Design the front cover of a reception robot's torso, the surface visitors face. Take the torso's vertical axis at hem height as origin, with y to the rear.

Behind it stands a sheet frame with its front face at y -33 and 4.5 mm holes at x ±80, z 35 and 205. Screws come through these from behind; none may show in front. Two struts, 40 mm wide, reach out to x ±133 and run from z 75 down past the hem. The back cover meets yours at y 12. Above z 203 a separate black panel fills the middle, 96 mm wide at its foot and spreading 18° on each side. Shoulder drums of 104 mm diameter stand at z 266, from x ±130 outward.

A microphone capsule, 9.7 mm across and 6 mm long, sits on the centre line at z 158, and a 5 mm status lamp at z 18. We need 12 a year, painted to match the other covers. The load is only a hand's touch.

Visitors see this surface closely, so its joints matter as much as its shape. The wall is 4.5 mm. Along the seams to the back cover and the black panel, the outer 3.3 mm is cut away. That leaves a 1.2 mm lap, 7 mm wide, for the neighbour to lie on, and no gap shows the inside.

PA12 is sintered without a tool, which suits twelve curved shells a year, and is then painted. The flanks stand about 140 mm from the axis and clear the struts inside. Below the hem, rounded tongues run down over the struts.

Four 11 mm bosses reach back to the frame's face. Each has a 2.8 mm pilot hole for a 3.5 mm thread-forming screw from behind, so the front stays clean. The microphone sits in a 10.1 mm pocket behind a slot of 12 x 2.5 mm, and the lamp in a 5.4 mm hole. The shoulder openings leave 1 mm round the drums.

The part in build123d (millimetres):

```python
"""Chest."""

import math
from functools import cache
from build123d import *

FRAME_T = 3.04
PILOT = {2.9: 2.3, 3.5: 2.8}  # for thread-forming screws
GLUE_GAP = 0.4
STOUT_WALL = 4.5
LAP_DEPTH = 3.3
LAP = 7
SEAM = 0.6
X, Y, Z = Vector(1, 0, 0), Vector(0, 1, 0), Vector(0, 0, 1)
SIDES = (1, -1)


def both_halves(points):
    """An outline from its right half, given from the front or bottom on."""
    return [*points, *((-x, y) for x, y in reversed(points))]


MAST = 60
STRUT_T = 12
STRUT_X = 127
TORSO_ROWS = [(-58, 139, 103, 106, 76, 95), (0, 139, 105, 106, 77, 97), (100, 140, 108, 103, 81, 100), (170, 142, 109, 105, 81, 102), (230, 146, 108, 119, 73, 102),
              (268, 149, 105, 131, 63, 100), (284, 150, 98, 134, 58, 97), (310, 151, 80, 136, 48, 89), (330, 147, 63, 132, 38, 78), (341, 130, 53, 115, 32, 69), (350, 97, 44, 85, 27, 58)]
TORSO_SEAM, TONGUE_HALF, HEM_R = 12, 23, 48
BIB_Z = 203
BIB_HALF = 48
BIB_FLARE = 18
BIB_R = 30
COLLAR_TOP, COLLAR_R, COLLAR_BORE = 356, 58, 84
MIC_Y, MIC_Z, LAMP_Y, LAMP_Z = -98, 158, -98, 18
CHEST_SCREWS = [(80, 35), (-80, 35), (80, 205), (-80, 205)]
FRAME_HALF = STRUT_X - STRUT_T / 2
FRAME_FRONT = -MAST / 2 - FRAME_T
POD_Z = 266
ROOT_D = 104


def at(point, way=Z):
    """A place whose z axis points that way."""
    return Plane(origin=Vector(point), z_dir=way).location


def boss(d, points, way, length, mode=Mode.ADD):
    """Round bosses that rise from the points."""
    with Locations(*(at(p, way) for p in points)):
        Cylinder(d / 2, length, align=(Align.CENTER, Align.CENTER, Align.MIN), mode=mode)


def bore(d, points, way, depth):
    """Plain holes from the points."""
    boss(d, points, way, depth, Mode.SUBTRACT)


def block(xs, ys, zs, mode=Mode.ADD):
    """A box between two limits on each axis."""
    with Locations((sum(xs) / 2, sum(ys) / 2, sum(zs) / 2)):
        Box(*(abs(b - a) for a, b in (xs, ys, zs)), mode=mode)


def about(half, middle=0):
    return middle - half, middle + half


def upright(points, y):
    return [(x, y, z) for x, z in points]


def front_plane(y):
    """Sketches in x and z; its normal points to the front."""
    return Plane.XZ.offset(-y)


def outline(points, radius=0, plane=Plane.XY, grow=0):
    """A polygon with rounded corners."""
    with BuildSketch(plane) as s:
        Polygon(*(points if sum(a[0] * b[1] - a[1] * b[0] for a, b in zip(points, [*points[1:], points[0]])) > 0 else points[::-1]), align=None)
        if radius:
            fillet(s.vertices(), radius)
        if grow:
            offset(amount=grow)
    return s.sketch


def eased(rows, count):
    """Rows at even steps, on curves that pass through the given ones and never overshoot them."""
    steps = [math.hypot(b[0] - a[0], max(abs(v - u) for u, v in zip(a[1:], b[1:]))) for a, b in zip(rows, rows[1:])]
    rates = [[(v - u) / h for u, v in zip(a, b)] for a, b, h in zip(rows, rows[1:], steps)]
    slopes = [rates[0], *([2 * p * q / (p + q) if p * q > 0 else 0 for p, q in zip(a, b)] for a, b in zip(rates, rates[1:])), rates[-1]]
    out = []
    for i in range(count):
        s, k = i * sum(steps) / (count - 1), 0
        while k < len(steps) - 1 and s > steps[k]:
            s, k = s - steps[k], k + 1
        t, h = s / steps[k], steps[k]
        out.append([(1 + 2 * t) * (1 - t) ** 2 * a + t * (1 - t) ** 2 * h * p + t * t * (3 - 2 * t) * b + t * t * (t - 1) * h * q
                    for a, b, p, q in zip(rows[k], rows[k + 1], slopes[k], slopes[k + 1])])
    return out


def lofted(section, rows, count, wall=0, sizes=(1, 1, 1), shifts=(0, 0)):
    """A body through the rows, or the room a wall further in. sizes: each figure's share of the wall; shifts: how far the first and the last row move along."""
    rows, moved = eased(rows, count), []
    for k, row in enumerate(rows):
        a, b = rows[max(k - 1, 0)], rows[min(k + 1, count - 1)]
        f = k / (count - 1)
        shift = shifts[0] * (1 - f) ** 3 + shifts[1] * f ** 3
        slopes = [(b[i] - a[i]) / (b[0] - a[0]) for i in range(1, len(sizes) + 1)]
        moved.append([row[0] + shift, *(v + s * shift - share * wall * math.hypot(1, s) for v, s, share in zip(row[1:], slopes, sizes)), *row[len(sizes) + 1:]])
    return Solid.make_loft([section(*row) for row in (moved if wall else rows)])


def torso_plan(z, half, front, cx, cy, rear):
    """A breastplate between two creases, flanks, flat sides and a round back."""
    flat = 0.28 * cy
    plate = [Vector(k * cx, -front + f * (front - cy), z) for k, f in ((-1, 1), (-0.72, 0.5), (-0.44, 0.1), (0, 0), (0.44, 0.1), (0.72, 0.5), (1, 1))]
    flanks = [Edge.make_bezier((s * cx, -cy, z), (s * (0.65 * cx + 0.35 * half), -0.74 * cy, z), (s * half, -0.62 * cy, z), (s * half, -flat, z)) for s in SIDES]
    sides = [Edge.make_line((s * half, -flat, z), (s * half, flat, z)) for s in SIDES]
    back = Edge.make_bezier(*((x, y, z) for x, y in ((half, flat), (half, 0.9 * rear), (0.8 * half, 1.06 * rear), (0, 1.06 * rear), (-0.8 * half, 1.06 * rear), (-half, 0.9 * rear), (-half, flat))))
    return Wire([Edge.make_spline(plate, parameters=[0, 1, 2, 3.5, 5, 6, 7]), flanks[0], sides[0], back, sides[1], flanks[1]])


@cache
def torso_body(wall=0):
    return lofted(torso_plan, TORSO_ROWS, 24, wall, (1, 1, 0.8, 0.7, 1), (-1, -wall))


@cache
def torso_skin():
    """The torso with the collar under the neck, and with the hem that runs down into the struts."""
    low = TORSO_ROWS[0][0] - 80
    with BuildPart() as p:
        add(torso_body())
        with BuildSketch(Plane.XZ):
            with BuildLine():
                Polyline((70, 316), (0, 316), (0, COLLAR_TOP), (COLLAR_R, COLLAR_TOP))
                RadiusArc((COLLAR_R, COLLAR_TOP), (70, 316), -110)
            make_face()
        revolve(axis=Axis.Z)
        for s in SIDES:
            extrude(outline([(s * TONGUE_HALF, 0), (s * 250, 0), (s * 250, low), (s * TONGUE_HALF, low)], HEM_R, Plane.YZ), 200, both=True, mode=Mode.SUBTRACT)
        bore(COLLAR_BORE, [(0, 0, COLLAR_TOP)], -Z, 30)
        for s in SIDES:
            bore(ROOT_D + 2, [(s * (FRAME_HALF + 2), 0, POD_Z)], X * s, 40)
    return p.part


def bib_outline(grow):
    top = COLLAR_TOP + 60
    return outline(both_halves([(BIB_HALF, BIB_Z), (BIB_HALF + (top - BIB_Z) * math.tan(math.radians(BIB_FLARE)), top)]), BIB_R, front_plane(50), grow)


with BuildPart() as room:
    add(torso_body(STOUT_WALL))
    bore(11, upright(CHEST_SCREWS, FRAME_FRONT), -Y, 90)
    bore(15, [(0, MIC_Y, MIC_Z)], -Y, 20)
    bore(11, [(0, LAMP_Y, LAMP_Z)], -Y, 20)
with BuildPart() as rebates:
    block(about(200), (TORSO_SEAM - SEAM, TORSO_SEAM + 20), (-100, 400))
    extrude(bib_outline(0), 200)
    add(torso_body(LAP_DEPTH), mode=Mode.SUBTRACT)
with BuildPart() as p:
    add(torso_skin())
    block(about(200), (-200, TORSO_SEAM + LAP), (-100, 400), Mode.INTERSECT)
    add(room.part, mode=Mode.SUBTRACT)
    extrude(bib_outline(-LAP), 200, mode=Mode.SUBTRACT)
    add(rebates.part, mode=Mode.SUBTRACT)
    bore(PILOT[3.5], upright(CHEST_SCREWS, FRAME_FRONT), -Y, 15)
    bore(9.7 + GLUE_GAP, [(0, MIC_Y, MIC_Z)], -Y, 6)
    bore(5 + GLUE_GAP, [(0, LAMP_Y, LAMP_Z)], -Y, 20)
    with BuildSketch(front_plane(MIC_Y - 6)):
        with Locations((0, MIC_Z)):
            SlotOverall(12, 2.5)
    extrude(amount=10, mode=Mode.SUBTRACT)

result = p.part
```
